While a wafer bakes on a hot plate, a hinged lid covers it. The datum is the centre of the lid's seat, at the level of its top face.

- The seat is flat, 332 x 252 mm outside. A spill gutter in it reaches out to 296 x 216 mm and must be covered.
- The platen's top is 9 mm up and takes carriers 20 mm high.
- Two hinge leaves, 90 mm wide and centred at x ±120, lie against the lid's rear at y 125. Their M4 screws are at x ±88 and ±152, 9.5 mm up. The hinge pins are at y 156.
- An M5 screw holds a knob on the right, at y -95, 17 mm up. Lifting there may take 15 N.
- With the lid open, a 60 N push on the knob, square to the lid's top, must do no damage. One hinge may take it all.
- Solvent vapour must escape at front and rear.
- An M4 earth stud goes in the rear at x -30, 17 mm up.
- Build 500 a year.

I fold the lid from 1.5 mm 304 sheet, 330 x 250 x 34 mm. Carriers reach 29 mm and the ceiling is at 32.5 mm. With 0.119 m² of sheet it weighs 0.119 x 1.5 x 7.9 = 1.4 kg, so lifting takes 1.4 x 9.81 x 156 / 251 = 8.5 N and needs no spring.

The push decides the corners. At the rear wall it gives 60 x 220 = 13,200 N·mm. With open corners, the roof behind one 90 mm leaf would carry that alone: 13,200 / (90 x 1.5² / 6) = 391 MPa, far over the yield of 304. TIG-welded corners bring in the side wall, a beam 34 mm deep: 13,200 / (1.5 x 34² / 6) = 46 MPa. The leaves reach the corners, so the path is short; how far the rear wall bends on it is to be tested.

Only the side walls rest on the seat. Front and rear walls end 1.5 mm higher, and vapour leaves through these slits.

The leaf screws go into clinch nuts, as 1.5 mm is too thin to thread.

The part in OpenSCAD (millimetres):

```openscad
// Lid.

$fn = 96;
eps = 0.01;

SEAM = 0.25;  // between two folded walls at a corner; welded corners are drawn without their beads
CLEAR_M5 = 5.5;  // ISO 273 clearance hole
CLINCH_M4 = 5.4;  // hole for clinch nuts and standoffs

function pair(pitch) = [-pitch / 2, pitch / 2];

LID_W = 330;
LID_H = 34;
VENT_SLIT = 1.5;
LID_D = 250;
LID_T = 1.5;
KNOB_Y = 30 - LID_D / 2;
HINGES = pair(240);
HINGE_SCREWS = pair(64);
PIN_UP = 9.5;
STRAP_X = -30;
HINGE_HOLES = [for (x = HINGES, dx = HINGE_SCREWS) x + dx];

bend = 2 * LID_T;

// Upright outline with its two top corners rounded.
module outline(width, height, r, start) {
    hull() {
        for (x = pair(width - 2 * r))
            translate([x, height - r]) circle(r);
        translate([-width / 2, start]) square([width, height - r - start]);
    }
}

// Section of a bent sheet: a roof and two walls.
module arch(t, width, height, start = 0) {
    difference() {
        outline(width, height, 2 * t, start);
        outline(width - 2 * t, height - t, t, start - 1);
    }
}

// Cutter through the sheet, down from its outer face at z = 0.
module hole(d) {
    translate([0, 0, -LID_T - eps]) cylinder(d = d, h = LID_T + 2 * eps);
}

module on_rear(x, z) {
    translate([x, LID_D / 2, z]) rotate([-90, 0, 0]) children();
}

difference() {
    union() {
        rotate([90, 0, 90])
            linear_extrude(LID_W - 2 * bend, center = true)
                arch(LID_T, LID_D, LID_H, VENT_SLIT);  // solvent leaves under these two walls
        rotate([90, 0, 0])
            linear_extrude(LID_D - 2 * bend, center = true)
                arch(LID_T, LID_W, LID_H);

        // the corners overlap and are TIG-welded
        for (y = pair(LID_D - LID_T))
            translate([-LID_W / 2, y - LID_T / 2, VENT_SLIT])
                cube([LID_W, LID_T, LID_H - VENT_SLIT - bend]);
        for (x = pair(LID_W - LID_T))
            translate([x - LID_T / 2, -LID_D / 2 + LID_T + SEAM, 0])
                cube([LID_T, LID_D - 2 * (LID_T + SEAM), LID_H - bend]);
    }

    // hinges
    for (x = HINGE_HOLES)
        on_rear(x, PIN_UP) hole(CLINCH_M4);

    // strap stud
    on_rear(STRAP_X, LID_H / 2) hole(4);

    // knob
    translate([LID_W / 2, KNOB_Y, LID_H / 2]) rotate([0, 90, 0]) hole(CLEAR_M5);
}
```
